- Runner under a robot's welded stand; it carries the stand on a concrete floor and passes the anchors' pull into it.
- Lengths are from the robot's swivel axis, forward negative. Cross plates of the stand rest on the runner at -660, -220, 214 and 894 mm, each 6 mm thick. A lengthwise plate, also 6 mm, stands on its centre line between the middle two.
- The stand's underside is 100 mm above the floor.
- M16 floor anchors at -835 and +855 mm, on the runner's centre line. A pad 80 long, 82 wide and 12 mm thick sits over each, inside the runner, and a spanner must reach it.
- Worst pull at an anchor: 24 kN downward on the runner, as the stand tries to lift in a stop collision.
- Indoors, paint mist.
- 1,600 a year.

The front anchor decides the section, because it lies 175 mm ahead of the first cross plate: 24 kN × 0.175 m = 4.2 kN m. Square tube of 100 × 100 × 4 mm has a section modulus of about 46 cm³, so it sees 91 MPa, well under the 235 MPa yield of S235. It also gives the 100 mm height without packing, and a flat top to weld the cross plates to.

The tube is sawn to 1,780 mm, which leaves 45 mm beyond each anchor. Only the lower wall is drilled, 17.5 mm for the M16. The ends stay open, so the 92 mm wide inside takes the pad and leaves 80 mm above it for a spanner. Drilling the top wall for access would weaken the side that carries the stand.

The model, in OpenSCAD:

```openscad
// Skid.

$fn = 96;
eps = 0.01;

CLEAR_16 = 17.5;  // ISO 273

SKID = 100;
SKID_WALL = 4;
SKID_X = [-880, 900];

module rounded_square(size, r) {
    offset(r = r) square(size - 2 * r, center = true);
}

module skid() {
    difference() {
        translate([SKID_X[0], 0, SKID / 2])
            rotate([90, 0, 90])
                linear_extrude(SKID_X[1] - SKID_X[0])
                    difference() {
                        rounded_square(SKID, 2 * SKID_WALL);
                        rounded_square(SKID - 2 * SKID_WALL, SKID_WALL);
                    }

        // floor anchors: a spanner reaches them through the open ends
        for (x = [SKID_X[0] + 45, SKID_X[1] - 45])
            translate([x, 0, -eps])
                cylinder(d = CLEAR_16, h = SKID_WALL + 2 + eps);
    }
}

skid();
```
